Users of a hand-held pipette pump must reach its cell without tools, and the lid must stay shut in a fall with the 21 g cell behind it. We need 20,000 a year; it is wiped with alcohol.

Datum in mm: x rearward, z up, y from the middle plane. The lid slides rearward, then lifts. It completes the housing's roof (z = 32), which is about 30 wide at the joint. The joint lies at z = 24.5 from x = 40.5 to the sloping rear face at x = 120. In front it rises to x = 36 at z = 29.5.

The housing offers four ledges with undersides at z = 23, at x = 53 to 58 and 85 to 90, outside y = ±10.5. A catch spans x = 24.5 to 26, with its underside at z = 28.7. A rib at x = 72.6 can end the slide. The cell's top is at z = 26.45, from x = 42 to 94.

Hooks and a snap remove the need for screws, so the lid is one ABS moulding with a 2 mm wall; two slides in the tool free the hooks. Four hooks, 1.4 mm thick, reach about 1.6 mm under the ledges and carry the cell's push in a fall.

In front, a tongue 8 mm wide and 1.4 mm thick clicks behind the catch. Its bead overlaps by 0.75 mm, 12.2 mm from the root: 1.5 x 1.4 x 0.75 / 12.2² is a strain of 1.1%, which ABS can repeat. The tongue ends near x = 22, so the lid must slide 14.5 mm before it clears the opening at x = 36. There the front hooks meet the rib at x = 72.6.

A 1 mm keel ends 0.1 mm above the cell and holds it down. Two swept ridges, 0.6 mm high, give the thumb a grip.

CAD program (build123d, mm):

```python
"""Battery lid."""

import functools
import math
from build123d import *

def at(place, x=0, y=0, z=0):
    """A point of a sub-assembly, in the product."""
    return [round(v, 3) for v in (place * Pos(x, y, z)).position]


NOSE = Location((-59, 0, 138.5), (0, 15.3, 0))  # the nose's axis, at the underside of the ring
BASE = Location((42.5, 0, 2), (0, 12, 0))  # the charging socket's axis, at the base
TAIL = Location((75.5, 0, 103.7), (0, -24, 0))  # the foot of the display face
HALF, WALL, RIB, DRAFT, PLAY = 16.5, 2, 1, 0.6, 0.1
SLOPE = math.tan(math.radians(DRAFT))
SHOULDER = 12  # how far the edges run across before they round into the sides
OUTLINE = [(*at(BASE, -41)[::2], 4, 0.4, 4, 0),  # base
           (*at(BASE, 10.5)[::2], 4, 9, 13, 0),  # back of the grip
           (52, 54, 80, 9, 13, 0),  # palm swell
           (47.5, 76, 50, 9, 13, 0),  # waist
           (52, 99.5, 13, 2, 6, 0),  # underside of the tail
           (*at(TAIL)[::2], 4, 0.4, 4, 0),  # display face
           (*at(TAIL, z=38.7)[::2], 10, 8.5, 13, 0),  # top
           (*at(NOSE, -17.2, z=32)[::2], 24, 9, 17, 1),  # dome
           (*at(NOSE, -17.2, z=3)[::2], 2.5, 1.5, 4, 0),  # underside of the barrel
           (-1, 120.5, 19, 11.5, 15, 0)]  # front of the grip
RING_R = 21.3
LID_Z = 24.5
LID_X = 36
LID_FOOT = 40.5
LID_BROW = 29.5
RIDGES, RIDGE_W, RIDGE_H, RIDGE_SPAN, RIDGE_SWEEP = (40.5, 45.5), 1, 0.6, 7, 2
HOOKS, HOOK_L, HOOK_Y, HOOK_T, LEDGE_Z = (54, 86), 4, 10.3, 1.4, 23
GUIDE_X, GUIDE_L, GUIDE_Y = 60, 10, 12.35
TONGUE_W, TONGUE_T, TONGUE_Z, CATCH_X, CATCH_H, CATCH_ANGLE = 8, 1.4, 28.6, 24.5, 0.85, 55
CELL_D, CELL_L, CELL_X, CELL_Z = 14.5, 52, 42, 19.2  # 14500 with its protection; the room behind it is for the fingers at its plug


def rail(level, inset):
    """The side view at one of four levels from the parting to the flat side: corners and straight edges in turn."""
    edges, corners = [], []
    for (x0, z0, _, knee, flat, swell), (x1, z1, *_) in zip(OUTLINE, OUTLINE[1:] + OUTLINE[:1]):
        knee += inset * math.tan(math.atan2(HALF - SHOULDER, knee) / 2)
        depth, y = [(inset, 0), (inset + 2 * SLOPE * SHOULDER, SHOULDER - inset / 2), (knee, HALF + swell - inset), (flat + inset / 3, HALF - inset)][level]
        edges.append((Vector(x1 - x0, 0, z1 - z0).normalized(), depth, Vector(0, -y, 0)))
    for (x, z, radius, *_), (u, du, yu), (v, dv, yv) in zip(OUTLINE, edges[-1:] + edges, edges):
        turn = math.atan2(u.X * v.Z - u.Z * v.X, u.dot(v))
        shift, reach = (v * du - u * dv) / math.sin(turn), radius * math.tan(abs(turn) / 2)
        tip, near = Vector(x, 0, z) + shift, 1 - 4 / 3 * math.tan(turn / 4) / math.tan(turn / 2)
        before, after = u * -max(reach + shift.dot(u), 1), v * max(reach - shift.dot(v), 1)
        corners.append([tip + before + yu, tip + before * near + yu, tip + after * near + yv, tip + after + yv])
    return [span for a, b in zip(corners, corners[1:] + corners[:1]) for span in (a, [a[-1], b[0]])]


@functools.cache
def hull(inset=0):
    """The left half of the housing's body, lofted over its rails, inset under the skin."""
    rails = [rail(level, inset) for level in range(4)]
    flats = [Face(Wire([Edge.make_bezier(*span) for span in spans])) for spans in (rails[0], rails[-1])]
    return Solid(Shell(flats + [Face.make_bezier_surface(net) for net in zip(*rails)])).fix()


def lid_room(gap=0):
    """What the lid takes of the housing."""
    with BuildPart() as room:
        with BuildSketch(Plane.XZ):
            Polygon((LID_FOOT + gap, LID_Z + gap), (140, LID_Z + gap), (140, 40), (LID_X + gap, 40), (LID_X + gap, LID_BROW + gap), align=None)
        extrude(amount=RING_R, both=True)
    return NOSE * room.part


home = NOSE.inverse()
with BuildPart() as ridges:
    with BuildSketch(Plane.XY.offset(LID_BROW)):
        with Locations([(x, 0) for x in RIDGES]):
            Polygon((0, 0), (RIDGE_SWEEP, -RIDGE_SPAN), (RIDGE_SWEEP + RIDGE_W, -RIDGE_SPAN), (RIDGE_W, 0), align=None)
    extrude(amount=5)
    add(home * hull(-RIDGE_H), mode=Mode.INTERSECT)
with BuildPart() as hooks:
    foot = LEDGE_Z - PLAY - HOOK_T
    with BuildSketch(Plane.XY.offset(foot + 10)):
        with Locations([(x + HOOK_L / 2, -HOOK_Y - 0.2) for x in HOOKS]):
            Rectangle(HOOK_L + 0.3, 2 * HOOK_T + 0.8)
    extrude(amount=-10, taper=1)
    with Locations((HOOKS[0], -HOOK_Y, LEDGE_Z - PLAY)):
        Box(100, 5, LID_Z - LEDGE_Z + 2 * PLAY, align=(Align.CENTER, Align.MAX, Align.MIN), mode=Mode.SUBTRACT)
    with BuildSketch(Plane.XY.offset(foot + 10)):  # a rail that runs along the shell's edge
        with Locations((GUIDE_X, -GUIDE_Y)):
            Rectangle(GUIDE_L, HOOK_T, align=Align.MIN)
    extrude(amount=-8, taper=1)
    add(home * hull(WALL / 2), mode=Mode.INTERSECT)
with BuildPart() as keel:  # holds the cell down
    with BuildSketch(Plane.XY.offset(CELL_Z + CELL_D / 2 + PLAY)):
        with Locations((CELL_X + CELL_L / 2, 0)):
            Rectangle(CELL_L - 12, RIB)
    extrude(amount=4, taper=-1)
with BuildPart() as lid:
    add([home * hull(), ridges.part])
    add(home * hull(WALL), mode=Mode.SUBTRACT)
    add(home * lid_room(PLAY), mode=Mode.INTERSECT)
    add(hooks.part)
    with BuildSketch(Plane.XZ):  # tongue, with a bead that clicks behind the catch
        x, z = CATCH_X, TONGUE_Z
        Polygon((x - 2.5, z - TONGUE_T), (LID_X + 1.8, z - TONGUE_T), (LID_X + 2.2, z + 2.2), (LID_X + PLAY, z + 2.2), (LID_X + PLAY, z), (x, z),
                (x - CATCH_H / math.tan(math.radians(CATCH_ANGLE)), z + CATCH_H), (x - 1, z + CATCH_H), (x - 2.5, z - PLAY), align=None)
    extrude(amount=TONGUE_W / 2)
    mirror(about=Plane.XZ)
    add(keel.part)

result = lid.part
```
